- This panel closes the upper right shoulder of a lift-off engine bonnet, between its flank and its top.
- Inner corners, in mm right of centre / ahead of the rear axle / above ground: P 277/1760/2310, Q 358/1784/2174, R 497/1518/1977, S 797/960/1815, T 458/960/2110, U 290/1590/2310.
- P, Q, R, T and U share a plane. S lies off it.
- Joined to the nose frame along PQ, the flank along QRS and the top along TUP. ST is free and faces a door.
- The bonnet weighs about 30 kg. Two people lift it, each with one hand at a shoulder: 150 N.
- Rain, dust and sun. One per machine, 20 a year.

Corner S breaks the plane, so the panel needs either two sheets or a fold. One fold of 18° from R to T reaches it and saves a weld seam across a visible face. It also stiffens the shoulder.

The sheet is 2.5 mm aluminium 5052, laser-cut and folded once. It welds to its neighbours and keeps the bonnet light enough for two people.

For lifting I cut a hand hole through the upper facet instead of adding a handle, which would need fixing and stand proud. It is 110 mm long and about 33 mm high on the slope, room for four fingers, with 12 mm corner radii. Square from the laser, its edges could cut fingers that carry 150 N, so they are broken by 0.3 mm on both faces before painting. The bonnet is still lifted with gloves on, as the fingers bear on a sheet only 2.5 mm thick. The hole sits 1,350 mm ahead of the axle, about midway along the panel. The bonnet's centre of mass lies about 100 mm further ahead and 340 mm lower, so from the holes alone it would hang about 16° nose-down. Each person's free hand goes under the nose and holds it level with about 27 N.

The model, in FreeCAD:

```python
"""Right brow. x points to the machine's left, y to the rear and z up, from the ground under the middle of the rear axle;
so the brief's distances ahead are negative here. The left brow is drawn first, at positive x, and other_hand mirrors it to the right."""

import FreeCAD as App
import Part
from FreeCAD import Vector
import math

SKIN_T = 2.5
BODY_HALF = 797
WAIST = 1815
ROOF = 2110
BONNET_END = -960
NOSE_FOOT, NOSE_LEAN = (-1930, 1348), 10
NOSE = [(262, 1409), (358, 2174), (277, 2310)]  # x, z
EDGE_BREAK = 0.3  # chamfer on the hand hole's edges, on both faces, before painting


def corners_of(width, height, at=(0, 0)):
    return [(at[0] + u * width / 2, at[1] + v * height / 2) for u, v in ((-1, -1), (1, -1), (1, 1), (-1, 1))]


def normal_of(points):
    a, b, c = points[:3]
    return (b - a).cross(c - a).normalize()


def face_of(points):
    return Part.Face(Part.makePolygon([*points, points[0]]))


def folded(first, second, thickness, radius):
    """Sheet folded toward its outward side, from the corners of two facets, counterclockwise seen from outside.
    The fold runs from the first facet's third corner to its fourth, which are the second facet's first and last.
    The metal lies on the facets' outward side."""
    start, end = first[2], first[3]
    along = (end - start).normalize()
    normals = [normal_of(first), normal_of(second)]
    angle = normals[0].getAngle(normals[1])
    face_radius = radius + thickness
    setback = face_radius * math.tan(angle / 2)

    def set_back(corner, neighbour, inward):
        side = neighbour - corner
        return corner + side * (setback / side.dot(inward))

    inward = normals[0].cross(along)
    first_fold = [set_back(start, first[1], inward), set_back(end, first[4], inward)]
    away = along.cross(normals[1])
    second_fold = [set_back(start, second[1], away), set_back(end, second[1], away)]
    flats = [
        face_of([*first[:2], *first_fold, first[4]]).extrude(normals[0] * thickness),
        face_of([second_fold[0], second[1], second_fold[1]]).extrude(normals[1] * thickness),
    ]

    low = max((fold[0] - start).dot(along) for fold in (first_fold, second_fold))
    high = min((fold[1] - start).dot(along) for fold in (first_fold, second_fold))
    root, up = start + inward * setback, normals[0] * thickness
    strip = face_of([root + along * low, root + along * high, root + along * high + up, root + along * low + up])
    bend = strip.revolve(root + normals[0] * face_radius, along * -1, math.degrees(angle))
    return flats[0].multiFuse([bend, flats[1]]).removeSplitter()


def on_facet(corners, y, z):
    """The point of a slanting facet's plane at y and z."""
    n, origin = normal_of(corners), corners[0]
    return Vector(origin.x - (n.y * (y - origin.y) + n.z * (z - origin.z)) / n.x, y, z)


def other_hand(shape):
    return shape.mirror(Vector(0, 0, 0), Vector(1, 0, 0))


def on_nose(x, z):
    return Vector(x, NOSE_FOOT[0] + (z - NOSE_FOOT[1]) * math.tan(math.radians(NOSE_LEAN)), z)


NOSE_JAW, NOSE_TEMPLE, NOSE_TOP = (on_nose(*p) for p in NOSE)
WAIST_CORNER = Vector(BODY_HALF, BONNET_END, WAIST)
CHEEK = [NOSE_JAW, WAIST_CORNER, NOSE_TEMPLE]
CHEEK_DIP = on_facet(CHEEK, -1518, 1977)
BROW = [NOSE_TOP, NOSE_TEMPLE, CHEEK_DIP]
CREST, ROOF_CORNER = on_facet(BROW, -1590, NOSE_TOP.z), on_facet(BROW, BONNET_END, ROOF)


def make_left_brow():
    blank = folded([*BROW, ROOF_CORNER, CREST], [CHEEK_DIP, WAIST_CORNER, ROOF_CORNER], SKIN_T, 3)

    grip = [on_facet(BROW, y, z) for y, z in corners_of(110, 28, (-1350, 2107))]
    reach = normal_of(BROW) * (SKIN_T + 1)
    opening = face_of([p - reach for p in grip]).extrude(reach * 2)
    opening = opening.makeFillet(12, [e for e in opening.Edges if e.Length < 2 * SKIN_T + 3])
    brow = blank.cut(opening)

    rims = [
        edge
        for face in brow.Faces
        for wire in face.Wires
        if not wire.isSame(face.OuterWire)
        for edge in wire.Edges
    ]
    return brow.makeChamfer(EDGE_BREAK, rims)  # the hand hole is the only opening


def make_right_brow():
    return other_hand(make_left_brow())


result = make_right_brow()
Part.show(result)
```
